- Housing of a pneumatic rotary table; 3,000 a year. Datum: rotation axis z, base z = 0, length along x.
- Two rack pistons run along x in 15 mm bores at y ±12.25, z 15.5. Air at 1.0 MPa acts at the bore ends. The covers sit 73 apart.
- Pinion, 13.3 across, its head 19 from z 27.4: bearings 17 x 5 from z 3 and 30 x 7 from z 29, the upper 2 proud.
- Covers, seen from outside: M4 at (±8.5, 30) and (±19, 4); 3 mm dowels at (-12.25, 3.5) and (8.5, 3.5); air passages at (±19, 28.5).
- Retainer on top: six M3 on a 35 circle from 0°, 3 mm dowel at 30°.
- Station: M6 from above or M8 from below at x ±30; 15 mm spigot; 3 mm pin at x 19.
- Brackets: M5 at x ±30, y ±13.5.
- 4 mm round switches slide along both sides.

Much that runs the full length suits an extrusion: the outline, four C-shaped switch grooves and two 3 mm air passages. Drilled, those passages would be 24 diameters deep. The material is 6063-T6, hard anodised so that the bores resist the sliding seals.

The body is 50 wide and 34 high, which leaves the upper bearing 2 mm proud. An 18 mm gear space from above opens into both bores and clears the teeth, then widens to 26 for the head.

The mounting holes pass between the bores. At 6.8 mm they clear an M6 and are also the tapping size for the M8 threads, cut 12 deep from below. The thinnest wall beside a pressurised bore end is 12.25 - 7.5 - 3.4 = 1.35 mm. At 1.0 MPa its hoop stress is about 1 x 7.5 / 1.35 = 5.6 MPa.

Each bore mouth has a 30 degree lead for the seal lips. The dowel holes are reamed for a press fit.

CAD program (build123d, mm):

```python
"""Body."""

import math
from build123d import *

BODY_L = 73
WIDTH = 50
HEIGHT = 34
BODY_CORNER = 0.8
EDGE, LEAD = 0.3, 0.5  # chamfers
GROOVE_D, GROOVE_MOUTH, GROOVE_Y, GROOVE_Z = 4.2, 3, 22.4, (9.5, 22.5)  # C-slots for 4 mm round magnetic switches, open to their full width in the covers
BORE_D, BORE_Y, BORE_Z = 15, 12.25, 15.5
BORE_LEAD, BORE_LEAD_ANGLE = 0.4, 30  # for the seals' lips
DRILL_POINT = 140
PITCH = {3: 0.5, 4: 0.7, 5: 0.8, 8: 1.25}  # ISO metric coarse
MOUNT_X, MOUNT_D, MOUNT_CBORE_D, MOUNT_CBORE_H = 30, 6.8, 11, 6.5  # for ISO 4762 M6 from above
MOUNT_M, MOUNT_THREAD = 8, 12  # M8 from below
FIX_Y, FIX_M = 13.5, 5
FIX_THREAD, FIX_DRILL = 7, 8.5  # depths
BASE_RECESS_D = 15  # H9 centring recess
BASE_SLOT_X = 19  # a slot for a 3 mm pin clocks the body about that recess
UPPER_D = 30
UPPER_Z = 29
LOWER_D = 17
LOWER_W = 5
LOWER_Z = 3
LOWER_SEAT_D = LOWER_D - 0.02
GEAR_SPACE_D, RELIEF_D, RELIEF_Z = 18, 26, 26.5  # the gear space opens each bore for 7.6 to either side
COVER_M = 4
COVER_THREAD = 8
COVER_DRILL = 9.5
TOP_SCREW_Y, TOP_SCREW_Z, LOW_SCREW_Y, LOW_SCREW_Z = 8.5, 30, 19, 4
COVER_SCREWS = [(s * y, z) for y, z in ((TOP_SCREW_Y, TOP_SCREW_Z), (LOW_SCREW_Y, LOW_SCREW_Z)) for s in (-1, 1)]
DOWEL_TIGHT_D = 2.98
PIN_IN = 3.5
PIN_DRILL = 4.2
REAM_STOCK = 0.1
COVER_PIN_Z = 3.5
COVER_PINS = [(-BORE_Y, COVER_PIN_Z), (TOP_SCREW_Y, COVER_PIN_Z)]
PASSAGE_D, PASSAGE_Y, PASSAGE_Z = 3, 19, 28.5
RETAINER_PCD, RETAINER_SCREWS, RETAINER_PIN_ANGLE = 35, 6, 30
RETAINER_M = 3
RETAINER_THREAD = 6.4
RETAINER_DRILL = 7.5
SLOT_W = 3
SLOT_L = 5
SLOT_H = 3.5
SEAT_TOP = LOWER_Z + LOWER_W
DOWN = (Align.CENTER, Align.CENTER, Align.MAX)


def polar(radius, angle):
    return radius * math.cos(math.radians(angle)), radius * math.sin(math.radians(angle))


def turned(outline):
    """A solid of revolution about Z, from (diameter, z) corners."""
    with BuildPart() as solid:
        with BuildSketch(Plane.XZ):
            Polygon(*[(d / 2, z) for d, z in outline], align=None)
        revolve(axis=Axis.Z)
    return solid.part


def point_length(d):
    return d / 2 / math.tan(math.radians(DRILL_POINT / 2))


def drilling(*steps, mouth=EDGE, pointed=True):
    """The room of a hole from z = 0 downward: (diameter, depth) steps, a chamfered mouth and the drill's point."""
    first, (last, depth) = steps[0][0], steps[-1]
    outline, top = [(0, 0)] + ([(first + 2 * mouth, 0)] if mouth else []), mouth
    for d, bottom in steps:
        outline += [(d, -top), (d, -bottom)]
        top = bottom
    return turned(outline + [(0, -depth - pointed * point_length(last))])


def tap_drill(m):
    return m - PITCH[m]


def tapped(m, thread, drilled):
    return drilling((m, thread), (tap_drill(m), drilled))


def pin_drill(d):
    return round(d - 2 * REAM_STOCK, 1)


def dowel_hole(d):
    return drilling((d, PIN_IN), (pin_drill(d), PIN_DRILL))


def pin_slot():
    """The room of a locating slot along x, from z = 0 downward, with a chamfered mouth."""
    with BuildPart() as slot:
        for grow, depth, taper in ((0, SLOT_H, 0), (2 * EDGE, EDGE, 45)):
            with BuildSketch(Plane((0, 0, 0), x_dir=(1, 0, 0), z_dir=(0, 0, -1))):
                SlotOverall(SLOT_L + grow, SLOT_W + grow)
            extrude(amount=depth, taper=taper)
    return slot.part


def block_outline(corner, bottom=0):
    with BuildSketch() as outline:
        with Locations((0, bottom)):
            Rectangle(WIDTH, HEIGHT - bottom, align=(Align.CENTER, Align.MIN))
        chamfer(outline.vertices(), corner)
    return outline.sketch


def switch_grooves(mouth):
    with BuildSketch() as grooves:
        with Locations([(s * GROOVE_Y, z) for s in (-1, 1) for z in GROOVE_Z]):
            Circle(GROOVE_D / 2)
        with Locations([(s * WIDTH / 2, z) for s in (-1, 1) for z in GROOVE_Z]):
            Rectangle(WIDTH - 2 * GROOVE_Y, mouth)
    return grooves.sketch


ADJUSTER_END = Plane((BODY_L / 2, 0, 0), x_dir=(0, 1, 0), z_dir=(1, 0, 0))
PLAIN_END = Plane((-BODY_L / 2, 0, 0), x_dir=(0, -1, 0), z_dir=(-1, 0, 0))
BORES = [(s * BORE_Y, BORE_Z) for s in (-1, 1)]
PASSAGES = [(s * PASSAGE_Y, PASSAGE_Z) for s in (-1, 1)]
MOUNT_HOLES = [(s * MOUNT_X, 0) for s in (-1, 1)]
FIX_HOLES = [(x, s * FIX_Y) for x, _ in MOUNT_HOLES for s in (-1, 1)]
RETAINER_HOLES = [polar(RETAINER_PCD / 2, 360 / RETAINER_SCREWS * k) for k in range(RETAINER_SCREWS)]
RETAINER_PIN = polar(RETAINER_PCD / 2, RETAINER_PIN_ANGLE)

lead_l = BORE_LEAD / math.tan(math.radians(BORE_LEAD_ANGLE))
with BuildPart() as body:
    # Extruded section with switch grooves and air passages
    extrude(ADJUSTER_END * block_outline(BODY_CORNER), -BODY_L)
    ends = body.faces().filter_by(Axis.X)
    chamfer(ends.edges(), EDGE)
    extrude(ADJUSTER_END * switch_grooves(GROOVE_MOUTH), -BODY_L, dir=ADJUSTER_END.z_dir, mode=Mode.SUBTRACT)
    with Locations(ADJUSTER_END), Locations(PASSAGES):
        Cylinder(PASSAGE_D / 2, BODY_L, align=DOWN, mode=Mode.SUBTRACT)
    # Cylinder bores
    with Locations(ADJUSTER_END), Locations(BORES):
        Cylinder(BORE_D / 2, BODY_L, align=DOWN, mode=Mode.SUBTRACT)
    with Locations(ADJUSTER_END, PLAIN_END):
        with Locations(BORES):
            Cone(BORE_D / 2, BORE_D / 2 + BORE_LEAD, lead_l, align=DOWN, mode=Mode.SUBTRACT)
        with Locations(COVER_SCREWS):
            add(tapped(COVER_M, COVER_THREAD, COVER_DRILL), mode=Mode.SUBTRACT)
        with Locations(COVER_PINS):
            add(dowel_hole(DOWEL_TIGHT_D), mode=Mode.SUBTRACT)
    # Bearing seats, gear space and centring recess
    add(turned([
        (0, 0), (BASE_RECESS_D + 2 * LEAD, 0), (BASE_RECESS_D, LEAD), (BASE_RECESS_D, LOWER_Z),
        (LOWER_SEAT_D, LOWER_Z), (LOWER_SEAT_D, SEAT_TOP - EDGE), (LOWER_SEAT_D + 2 * EDGE, SEAT_TOP),
        (GEAR_SPACE_D, SEAT_TOP), (GEAR_SPACE_D, RELIEF_Z), (RELIEF_D, RELIEF_Z), (RELIEF_D, UPPER_Z),
        (UPPER_D, UPPER_Z), (UPPER_D, HEIGHT - EDGE), (UPPER_D + 2 * EDGE, HEIGHT), (0, HEIGHT),
    ]), mode=Mode.SUBTRACT)
    # Holes in the top
    with Locations((0, 0, HEIGHT)):
        with Locations(MOUNT_HOLES):
            add(drilling((MOUNT_CBORE_D, MOUNT_CBORE_H), (MOUNT_D, HEIGHT)), mode=Mode.SUBTRACT)
        with Locations(FIX_HOLES):
            add(tapped(FIX_M, FIX_THREAD, FIX_DRILL), mode=Mode.SUBTRACT)
        with Locations(RETAINER_HOLES):
            add(tapped(RETAINER_M, RETAINER_THREAD, RETAINER_DRILL), mode=Mode.SUBTRACT)
        with Locations(RETAINER_PIN):
            add(dowel_hole(DOWEL_TIGHT_D), mode=Mode.SUBTRACT)
    # Mounting threads and locating slot in the base
    with Locations(Rot(180, 0, 0)):
        with Locations(MOUNT_HOLES):
            add(drilling((MOUNT_M, MOUNT_THREAD), pointed=False), mode=Mode.SUBTRACT)
        with Locations((BASE_SLOT_X, 0)):
            add(pin_slot(), mode=Mode.SUBTRACT)

result = body.part
```
